When a player lets go, a toy's rotor must return to straight ahead from either side and stay there without play. Design the spring. Positions are from the rotor's axis, heights above the table.
- Rotor travel: 34° each way.
- Torque: at least 12 N mm as it leaves the middle, and no more than 30 N mm at full travel, since a child's thumb works against it.
- Fixed side: an arbor 9.7 mm in diameter round the axis, and a rib about 5.9 mm wide, 10.3 mm ahead of it.
- Moving side: a peg 3.6 mm wide, 15 mm ahead at rest.
- Height available: from 2.5 to 5.0 mm.
- Indoor use, a little grease; 200,000 a year.

One torsion spring can centre in both directions if its two legs close on the fixed rib and the moving peg together. Whichever way the peg goes, it takes one leg along while the rib holds the other. The coil sits round the rotor's axis, so the leg hardly slides on the peg.

The height of 2.5 mm decides the wire. About 2.6 turns of 0.6 mm wire at 0.65 mm pitch stand 2.3 mm high. The legs bend too, over 9.6 mm to the rib and 14.6 mm to the peg, which counts as (9.6 + 14.6) / (3π × 11.2) = 0.2 turn more. At 11.2 mm mean diameter the rate is 206,000 × 0.6⁴ / (64 × 11.2 × 2.8) = 13.3 N mm per radian. Fitting spreads the legs by 60°, which gives about 14 N mm at the middle and 22 at full travel.

Spreading the legs opens the coil, so it never tightens on the arbor. The legs are straight, 18.5 mm long, and lean in by 13.5° each, so they touch rib and peg at once and end about 4 mm beyond the peg's centre. That is the fitted shape, which the program draws; a spring wound like that would give no torque at the middle. It must be wound with the legs 60° further closed, so that they cross at 87°: 2.74 turns at 10.5 mm mean diameter, which leaves 9.9 mm inside for the arbor. Spring steel wire, coiled and cut, needs no further forming.

The part in CadQuery (millimetres):

```python
"""Centring spring, drawn as fitted, with its legs already spread by 60° from the free shape.

The z axis is the rotor's axis and ahead is -y; z = 0 is the centre line of the lower leg, 2.8 mm above the table.
"""

from math import asin, cos, degrees, sin
import cadquery as cq

TORSION_R = 5.6
TORSION_WIRE = 0.6
TORSION_PITCH = 0.65
TORSION_TURNS = 2
LEGS_MEET_R = 24
LEG_L = 18.5
LEG_ANGLE = asin(TORSION_R / LEGS_MEET_R)
TORSION_WRAP = 360 * TORSION_TURNS + 180 + 2 * degrees(LEG_ANGLE)


def torsion_path():
    """The centre line of the centring spring, from the tip of its lower leg."""
    helix = cq.Wire.makeHelix(TORSION_PITCH, TORSION_PITCH * TORSION_WRAP / 360, TORSION_R)
    coil = helix.rotate(cq.Vector(0, 0, 0), cq.Vector(0, 0, 1), -degrees(LEG_ANGLE)).Edges()[0]
    start, end = coil.startPoint(), coil.endPoint()
    lower_leg = cq.Edge.makeLine(start - cq.Vector(sin(LEG_ANGLE), cos(LEG_ANGLE), 0) * LEG_L, start)
    upper_leg = cq.Edge.makeLine(end, end + cq.Vector(sin(LEG_ANGLE), -cos(LEG_ANGLE), 0) * LEG_L)
    return cq.Wire.assembleEdges([lower_leg, coil, upper_leg])


path = torsion_path()
tip = (
    TORSION_R * cos(LEG_ANGLE) - LEG_L * sin(LEG_ANGLE),
    -TORSION_R * sin(LEG_ANGLE) - LEG_L * cos(LEG_ANGLE),
    0,
)
spring = (
    cq.Workplane(cq.Plane(origin=tip, normal=(sin(LEG_ANGLE), cos(LEG_ANGLE), 0)))
    .circle(TORSION_WIRE / 2)
    .sweep(path, isFrenet=False, transition="transformed")
)

result = spring
```
